The winding of a small 12 V motor ends at three copper terminals behind its steel core. One part has to insulate the core's upper end and carry those terminals. Datum: the core's upper face and the motor's axis.

- Core: 36 mm outside, 18.8 mm bore. Six teeth, 3.6 mm wide with 7.4 mm shoes out to radius 10.3 mm; slot floors at 14.9 mm. A slot faces straight back, with a tooth 30° to either side of it.
- Coils: end turns 3.6 mm high, kept off the 18 mm rotor.
- Terminals: upright strips 4.2 x 0.8 mm, 5.4 mm apart, front faces 21 mm behind the axis. They run from 7.7 mm below the face to 4 mm above it, with a 1.5 mm hole 0.2 mm below it.
- Leads: hand-soldered in eyes 5.5 mm below the face. Their tips point at the core and must not touch it.
- Room: a hub 4.5 mm above the face; a screw 27.5 mm behind the axis.
- Hot winding; must not feed a fire.
- 50,000 yearly.

Three live terminals must stand firm beside bare steel while leads are soldered to them. I mould the part round the terminals in flame-retardant PA6-GF30. Plastic fills their 1.5 mm holes, so a pull on a lead cannot draw them out.

Over the core lies a 0.8 mm flange with two 3 mm high walls at each tooth, which keep the end turns off the rotor. The walls end 3.8 mm up, under the hub at 4.5 mm.

At the back a shelf grows out of the outer walls of two teeth. It rests on the core's rim, then reaches out to 23 mm from the axis. There it is 3 mm thick, from 1.3 mm above the face to 1.7 mm below, and grips the terminals.

An apron 1.1 mm thick hangs from the shelf between terminals and core. It reaches 8.7 mm down, 1 mm past the terminals' ends, so a lead's tip meets plastic and not steel. The gap of 1.7 mm in front of the terminals leaves room for the tips.

The model, in build123d:

```python
"""Terminal insulator. The upper end insulator: a shelf carries the terminals, and an apron keeps the leads' tips off the core.
The origin lies on the motor's axis, 105.5 mm below the core's upper face; the terminals stand behind the axis, toward -X."""

import math
from build123d import *

CORE_Z = 83.5
CORE_L = 22
ROTOR_D = 18
AIR_GAP = 0.4
SLOT_R = 15.9
SLOT_FLAT = 14.9
TOOTH_W = 3.6
SHOE_R = 10.3
SHOE_W = 7.4
INSULATOR_T = 0.8
END_TURN = 3.6
CORE_TOP = CORE_Z + CORE_L
TERMINAL_AT, TERMINAL_Y = (-21.8, 100), (5.4, 0, -5.4)  # x and z of the eyes
TERMINAL, TERMINAL_ENDS, TERMINAL_EYE_D, ANCHOR_D, FORK = (4.2, 0.8), (-2.2, 9.5), 2, 1.5, (1.5, 2)
SHELF, SHELF_Z, APRON_T = (-23, -18.2, 8.8), (103.8, 106.8), 1.1  # back, face toward the core, half width
SHELF_HALF = [(SHELF[0], SHELF[2]), (-12.6, SHELF[2]), (-16.2, 2.5)]  # it runs into the walls of two coils
TERMINAL_ANCHOR = (0, sum(SHELF_Z) / 2 - TERMINAL_AT[1])


def raised(plane, sketch, depth, draft=0.0):
    """A sketch raised from a plane, or sunk under it; it narrows by the draft."""
    solid = Solid.extrude(sketch.face(), (0, 0, depth))
    if draft:
        solid = solid.draft([f for f in solid.faces() if abs(f.normal_at().Z) < 0.5], Plane.XY, math.copysign(draft, depth))
    return plane.location * solid


def prism(plane, points, depth, draft=0.0):
    with BuildSketch(mode=Mode.PRIVATE) as s:
        Polygon(*points, align=None)
    return raised(plane, s.sketch, depth, draft)


def span(x0, x1, y0, y1):
    return [(x0, y0), (x1, y0), (x1, y1), (x0, y1)]


def level(z):
    return Plane.XY.offset(z)


def rounded(corners):
    with BuildSketch(mode=Mode.PRIVATE) as s:
        Polygon(*[c[:2] for c in corners], align=None)
        for x, y, r in corners:
            if r:
                fillet(s.vertices().sort_by_distance((x, y, 0))[0], r)
    return s.sketch


def stator_slots():
    """The six slots and the bore."""
    with BuildSketch(mode=Mode.PRIVATE) as s:
        Circle(SLOT_R)
        RegularPolygon(SLOT_FLAT, 6, major_radius=False, mode=Mode.INTERSECT)
        with PolarLocations(0, 6, start_angle=30):
            Polygon(*span(8, SLOT_R, -TOOTH_W / 2, TOOTH_W / 2), align=None, mode=Mode.SUBTRACT)
            Polygon(*span(8, SHOE_R, -SHOE_W / 2, SHOE_W / 2), align=None, mode=Mode.SUBTRACT)
        Circle(ROTOR_D / 2 + AIR_GAP)
    return s.sketch


def make_end_insulator():
    with BuildPart() as p:
        with BuildSketch():
            Circle(SLOT_R + 1)
            RegularPolygon(SLOT_FLAT + INSULATOR_T, 6, major_radius=False, mode=Mode.INTERSECT)
            add(stator_slots(), mode=Mode.SUBTRACT)
        extrude(amount=INSULATOR_T)
        with PolarLocations(0, 6, start_angle=30):
            add([prism(level(INSULATOR_T), span(r, r + INSULATOR_T, -w, w), END_TURN - 0.6, 0.6) for r, w in ((SHOE_R - INSULATOR_T, 3.4), (SLOT_FLAT, 4.5))])
    return p.part


def terminal_outline():
    """Corners (x, y, radius) about the lead's eye; the fork at the top takes four ends of the winding."""
    w, (foot, top) = TERMINAL[0] / 2, TERMINAL_ENDS
    half = [(w, foot, 1), (w, top, 0.4), (FORK[0] / 2, top, 0.4), (FORK[0] / 2, top - FORK[1], 0.5)]
    return half + [(-x, y, r) for x, y, r in half[::-1]]


def make_motor_terminal():
    with BuildPart() as p:
        add(rounded(terminal_outline()))
        extrude(amount=TERMINAL[1])
        Hole(TERMINAL_EYE_D / 2)
        with Locations(TERMINAL_ANCHOR):
            Hole(ANCHOR_D / 2)
    return p.part


def set_terminals():
    """The terminals as they stand in the upper insulator, which is moulded through their anchor holes."""
    terminal = make_motor_terminal()
    return [Plane.YZ.offset(TERMINAL_AT[0]).location * Pos(y, TERMINAL_AT[1]) * terminal for y in TERMINAL_Y]


top, (back, face, w) = level(CORE_TOP), SHELF
with BuildPart() as p:
    add(prism(top, SHELF_HALF + [(x, -y) for x, y in SHELF_HALF[::-1]], SHELF_Z[1] - CORE_TOP, 1))
    add(prism(top, span(back, face, -w, w), SHELF_Z[0] - CORE_TOP, 0.6))
    add(prism(top, span(face - APRON_T, face, -w, w), TERMINAL_AT[1] + TERMINAL_ENDS[0] - 1 - CORE_TOP, 0.6))
    add(top.location * make_end_insulator())
    add(set_terminals(), mode=Mode.SUBTRACT)

result = p.part
```
